Customers bolt their grippers to this piece at the end of a robot arm; it passes every force on to a force sensor behind it.

- Front (datum, depth 0): ISO 9409-1-50-4-M6. Four M6 threads on Ø50 mm at 45°, a 6 H7 pin hole on the same circle at 0°, a Ø31.5 H7 recess and a Ø63 h8 rim.
- Rear: the sensor's rim meets you at depth 14 mm. It is flat from radius 23 to 31 mm, with eight 3.4 mm holes for M3 × 10 screws at radius 26.5 mm, the first at 22.5°, each 4.5 mm long under the screw's head, and a 3 mm dowel at 180° on that radius, 3 mm proud. Inside radius 23 mm the sensor starts at 15.1 mm and must not be touched.
- Around: a fixed housing, bore Ø63.6 mm, from depth 6.5 mm on. Close the gap against dust and splashes without metal contact.

A hard stop brings 41 Nm. Grippers are changed often. 5,000 a year.

The standard fixes the face; my choices are the alloy, the rear and the seal. Threads used again and again in aluminium want a strong alloy, so I turn the flange from 7075 and then drill and tap it.

The M6 threads are 8 mm deep and their core holes end 3.5 mm short of the rear face, so nothing leaks through. Eight M3 threads from behind take the sensor. Each lies 22.5° round from the nearest M6 hole, so front and rear holes can overlap in depth without meeting. In a stop each M3 screw sees at most 2 × 41/(8 × 0.0265) = 390 N, well below its preload.

A boss 0.8 mm high centres the flange in the sensor's rim and still leaves 0.3 mm to the sensor's middle. The dowel's hole has slight play, because the boss does the centring.

A groove 2.1 mm wide holds a 1.5 mm O-ring, squeezed to 1.2 mm against the housing. It is soft, so it passes little force round the sensor.

The model, in build123d:

```python
"""Tool flange."""

from math import cos, radians, sin
from build123d import *

PILOT_PLAY = 0.03
LEAD_IN = 0.4
PITCH = {2: 0.4, 2.5: 0.45, 3: 0.5, 4: 0.7, 6: 1, 8: 1, 11: 1, 16: 1.5}  # fine threads from M8 on
TAP_RUN_OUT = 2.5  # pitches of core hole under a thread
DOWEL_D = 3
CORD_GROOVE_W = 2.1
CORD_GROOVE_DEPTH = 1.2
FACE_R = 31.5
RECESS_R = 15.75
RECESS_DEPTH = 6.5
FACE_BOLT_R, FACE_THREAD, FACE_THREAD_DEPTH, FACE_PIN_D, FACE_PIN_DEPTH = 25, 6, 8, 6, 6.5  # ISO 9409-1-50-4-M6
FACE_CHAMFER = 0.5
FACE_T, FACE_GAP, FACE_SEAL_Z = 14, 0.3, 9
FLEXURE_RIM_R = 22
RIM_SCREW, RIM_SCREW_R, RIM_SCREWS, RIM_GRIP = (3, 10), 26.5, 8, 4.5
DOWEL_PROUD = 3
HUB_PILOT_H = 0.8
UP = (Align.CENTER, Align.CENTER, Align.MIN)
DOWN = (Align.CENTER, Align.CENTER, Align.MAX)
FLIP = Rot(180, 0, 0)


def polar(r, angle):
    return r * cos(radians(angle)), r * sin(radians(angle))


def circle_of(r, count, start=0):
    return [polar(r, start + k * 360 / count) for k in range(count)]


def places(points, z, turn=Rot()):
    return [Pos(x, y, z) * turn for x, y in points]


def section(*corners):
    """Half section for a revolve. A corner is (r, z), (r, z, chamfer) or (r, z, 0, fillet)."""
    with BuildSketch(Plane.XZ) as sketch:
        with BuildLine():
            Polyline(*[c[:2] for c in corners], close=True)
        make_face()
        for r, z, *edge in corners:
            if edge:
                corner = sketch.vertices().sort_by_distance((r, z, 0))[0]
                if edge[0]:
                    chamfer(corner, edge[0])
                else:
                    fillet(corner, edge[1])
    return sketch.sketch


def drill(where, d, depth):
    """Holes that go in along -z of each place."""
    with Locations(*where):
        Cylinder(d / 2, depth, align=DOWN, mode=Mode.SUBTRACT)


def tap(where, d, depth):
    drill(where, d, depth)
    drill(where, d - PITCH[d], depth + TAP_RUN_OUT * PITCH[d])


def thread_depth(screw, grip):
    """Thread for a screw that first passes through grip, with two pitches to spare."""
    return screw[1] - grip + 2 * PITCH[screw[0]]


RIM_HOLES = circle_of(RIM_SCREW_R, RIM_SCREWS, 180 / RIM_SCREWS)
FACE_HOLES = circle_of(FACE_BOLT_R, 4, 45)
RIM_DOWELS = [(-RIM_SCREW_R, 0)]
FACE_GROOVE_R = FACE_R + FACE_GAP - CORD_GROOVE_DEPTH


def tool_flange_section():
    pilot = FLEXURE_RIM_R - PILOT_PLAY / 2
    return section((0, RECESS_DEPTH), (RECESS_R, RECESS_DEPTH), (RECESS_R, 0, 0.5), (FACE_R, 0, 0.5), (FACE_R, FACE_SEAL_Z), (FACE_GROOVE_R, FACE_SEAL_Z),
                   (FACE_GROOVE_R, FACE_SEAL_Z + CORD_GROOVE_W), (FACE_R, FACE_SEAL_Z + CORD_GROOVE_W), (FACE_R, FACE_T, LEAD_IN),
                   (pilot + 1, FACE_T), (pilot + 1, FACE_T + HUB_PILOT_H, 0.3), (0, FACE_T + HUB_PILOT_H))


with BuildPart() as flange:
    revolve(tool_flange_section(), Axis.Z)
    tap(places(FACE_HOLES, 0, FLIP), FACE_THREAD, FACE_THREAD_DEPTH)
    drill([Pos(FACE_BOLT_R, 0, 0) * FLIP], FACE_PIN_D, FACE_PIN_DEPTH)
    drill([Pos(FACE_BOLT_R, 0, 0) * FLIP], FACE_PIN_D - 0.2, FACE_PIN_DEPTH + 1)
    with Locations(*FACE_HOLES, (FACE_BOLT_R, 0)):
        Cone(FACE_THREAD / 2 + FACE_CHAMFER, FACE_THREAD / 2, FACE_CHAMFER, align=UP, mode=Mode.SUBTRACT)
    tap(places(RIM_HOLES, FACE_T), RIM_SCREW[0], thread_depth(RIM_SCREW, RIM_GRIP))
    drill(places(RIM_DOWELS, FACE_T), DOWEL_D + PILOT_PLAY, DOWEL_PROUD + 1)
    drill(places(RIM_DOWELS, FACE_T), DOWEL_D - 0.2, DOWEL_PROUD + 2)

result = flange.part
```
